The track wheels of a mower are solid nylon, 86 mm wide, and run on a ball bearing in each end, 20 × 47 × 14 mm, on a fixed axle. Nylon grows with warmth and damp, which frees a pressed-in ring and can also push the two bearings apart, so each bearing needs a seat that stays true. The bearing's outer face must lie flush with the wheel's end; spacers of 27 mm diameter hold the inner rings, and the wheel's core is open to 38 mm. In the worst case the whole machine rests on one wheel, 1,570 N per bearing, in wet soil; 4,800 seats are needed each year.

Steel keeps the bearing's fit whatever the nylon does, so I put a flanged cup between them, turned from mild steel tube and zinc-plated.

The seat is bored 0.02 mm under 47, for a press fit. It is 14.5 mm deep for a 14 mm bearing: the 0.5 mm behind the ring lets the cup slide along it as the nylon widens. The bearings then load each other only with the push that this takes: the fit presses at about 7 MPa, so 0.12 × 7 × π × 47 × 14 = 1,700 N, where a 6204 bears some 3,300 N along its axis. The 41 mm bore behind it leaves a shoulder and clears the 27 mm spacer.

Outside, the cup is 55 mm across and bears on 20 mm of length, so the nylon sees 1,570 / (55 × 20) = 1.4 MPa on average. The bearing's middle lies 5 mm outward of that length's middle, so as little as 15 mm of it may bear, and the pressure then peaks at 2 × 1,570 / (55 × 15) = 3.8 MPa near the flange, still far below wet nylon's yield of some 30 MPa. A straight knurl there rises 0.3 mm a side, to 55.6 mm, and keeps it from turning even when the nylon has grown by 1% and its hole by 0.55 mm; the seat is bored afterwards, so it stays round. A 62 × 2 mm flange stops the cup flush in the wheel's end. The inner end is tapered to start the press.

CAD program (FreeCAD, mm):

```python
"""Bearing cup. Takes a 6204 (N7), flush with its face at z = 0. The axle's spacers hold both bearings, which stand just off their shoulders, and the flanges shut the wheel in. The straight knurl outside, 0.3 high a side, is drawn smooth."""

import FreeCAD as App
import Part
from FreeCAD import Vector

WHEEL_CUP_D, WHEEL_CUP_L, WHEEL_CUP_BORE, WHEEL_CUP_RIM = 55, 24, 41, (62, 2)  # a flanged steel cup, flush in each end of a wheel, holds the bearing
WHEEL_SWELL = 0.5  # room behind each bearing, into which it slips as damp and warmth widen the nylon
SEAT_LEAD = 1
PRESS = 0.02


def turn(profile):
    """Revolves a half section (radius, z) about Z."""
    points = [Vector(u, 0, v) for u, v in profile]
    face = Part.Face(Part.makePolygon(points + points[:1]))
    return face.revolve(Vector(0, 0, 0), Vector(0, 0, 1), 360)


BEARINGS = {6202: (15, 21.4, 35, 11), 6204: (20, 28.6, 47, 14), 6205: (25, 33.6, 52, 15), 6206: (30, 40.2, 62, 16)}  # bore, ball track, outside, width

r, seat, floor = WHEEL_CUP_D / 2, (BEARINGS[6204][2] - PRESS) / 2, -BEARINGS[6204][3] - WHEEL_SWELL
rim, ledge, end, bore = WHEEL_CUP_RIM[0] / 2, -WHEEL_CUP_RIM[1], -WHEEL_CUP_L, WHEEL_CUP_BORE / 2
part = turn([(bore, end), (r - 1, end), (r, end + 2), (r, ledge), (rim, ledge), (rim, -0.5), (rim - 0.5, 0), (seat + SEAT_LEAD, 0), (seat, -SEAT_LEAD),
             (seat, floor), (bore, floor)])

result = part
Part.show(result)
```
